The first thing that a patrol robot touches when it runs into something should be a bumper, not its painted nose or camera. Datum: X forward from midway between the axles, Y left, Z up from the ground (mm).

**Requirements**
- Two brackets carry it. Their front faces lie in a plane through (x,z)=(802,410.4) and (773,215.4), at |y|=76 to 115. M6 nuts sit at y=±94, 54 and 158 down that plane from the upper point.
- The painted nose stands at x=742 from z=375 upward, flat to |y|=250, then swept back to x=680 at |y|=462; a camera dome reaches x=764 at z=566. Leave the nose free to move by a few millimetres.
- The brackets' lower edges rise from z=185 at x=590 to z=238 at x=779. Kerbs and stones must not hook them.
- A 1,000 N rearward push, spread over the height, may come midway between the brackets.
- No edge may point at people ahead.
- Ten a year, outdoors.

Folding gives this piece its stiffness, so a plain 3.04 mm sheet of S235 is enough. It is laser-cut, bent and powder-coated.

The face lies flat on both brackets. Between screws 188 mm apart, 1,000 N gives 47 N m. The face is 197 mm high, so the sheet alone sees about 155 MPa, under its 235 MPa yield. The folds above and below lower that further.

The top flange runs back to x=746 and stops 4 mm short of the nose. Below, a skid slopes back to x=690, z=160. It passes under the brackets and lifts the front over a kerb.

At each side a 36 mm cheek folds back by 45°, so a post that meets it slides outward and no cut edge faces forward. The cheeks start 9 mm below the top and end 5 mm above the bottom, clear of the other two bends.

The nose sets the width. A bumper that ends at |y|=195, just outside its brackets, leaves 267 mm of nose bare on each side, and a post there strikes paint first. So flange, face and skid run out to |y|=436 and the cheeks start at |y|=440, which takes their tips to |y|=465, 3 mm past the nose. A post that slides off a tip can still graze the flank, where the body widens behind the nose. Even at full lock the front tyres stay over 15 mm behind the skid.

The tips stand 350 mm out from the brackets, so 1,000 N on one gives 350 N m at the bracket's edge. That is too much for the flat sheet; the folds carry it on edge. If flange and skid take half each, with no help from the face, the 59 mm flange sees about 99 MPa and the deeper skid less. The far bracket's two screws, 209 mm from that edge, share a pull of 1.7 kN.

CAD program (CadQuery, mm):

```python
"""Bumper. Folded plate with a top flange, a skid and two swept-back cheeks."""

import math
import cadquery as cq

STEEL_SHEET = 3.04
STEEL_R = 3.5
BUMPER_PROFILE, BUMPER_Y = [(746, 410), (805, 410), (776, 215), (690, 160)], 436  # with its cheeks it covers the whole nose
BUMPER_BOLTS, CHEEK_FOLD = [(y, down) for y in (-94, 94) for down in (54, 158)], 45
CLEAR = {3: 3.4, 4: 4.5, 5: 5.5, 6: 6.6, 8: 9, 10: 11, 12: 13}
Y = cq.Vector(0, 1, 0)
Z = cq.Vector(0, 0, 1)


def polar(radius, degrees):
    return radius * math.cos(math.radians(degrees)), radius * math.sin(math.radians(degrees))


def shifted(line, distance):
    """The corners of a line that runs parallel, to its left."""
    points, out = [cq.Vector(*p) for p in line], []
    for k, p in enumerate(points):
        before = p - points[k - 1] if k else points[1] - p
        after = points[k + 1] - p if k < len(points) - 1 else before
        a, b = Z.cross(before.normalized()), Z.cross(after.normalized())
        q = p + (a + b) * (distance / (1 + a.dot(b)))
        out.append((q.x, q.y))
    return out


def strip(line, thickness, radius):
    """The section of a sheet that lies to the left of a line and is bent left at its corners with that inside radius."""
    inner = shifted(line, thickness)
    sketch = cq.Sketch().polygon([*line, *inner[::-1], line[0]])
    for corners, r in ((line, radius + thickness), (inner, radius)):
        for u, v in corners[1:-1]:
            sketch.reset().vertices(cq.selectors.NearestToPointSelector((u, v, 0))).fillet(r)
    return sketch.reset()


def slope_plane(upper, lower):
    """A face through two points of a side profile: origin at the upper, X across the robot, Z toward out."""
    return cq.Plane((upper[0], 0, upper[1]), Y, (upper[1] - lower[1], 0, lower[0] - upper[0]))


BUMPER_FACE = slope_plane(*BUMPER_PROFILE[1:3])

cheek_y, (out, back) = BUMPER_Y + 4, polar(36, CHEEK_FOLD)
cheek_line = [(-cheek_y - out, back), (-cheek_y, 0), (cheek_y, 0), (cheek_y + out, back)]
cheeks = (
    cq.Workplane(cq.Plane(BUMPER_FACE.toWorldCoords((0, -9, 0)), Y, BUMPER_FACE.yDir))
    .placeSketch(strip(cheek_line, STEEL_SHEET, STEEL_R))
    .extrude(-183)
)

result = (
    cq.Workplane("XZ")
    .placeSketch(strip(BUMPER_PROFILE[::-1], STEEL_SHEET, STEEL_R))
    .extrude(BUMPER_Y, both=True)
    .union(cheeks)
    .copyWorkplane(cq.Workplane(BUMPER_FACE))
    .pushPoints([(y, -down) for y, down in BUMPER_BOLTS])
    .hole(CLEAR[6], STEEL_SHEET)
)
```
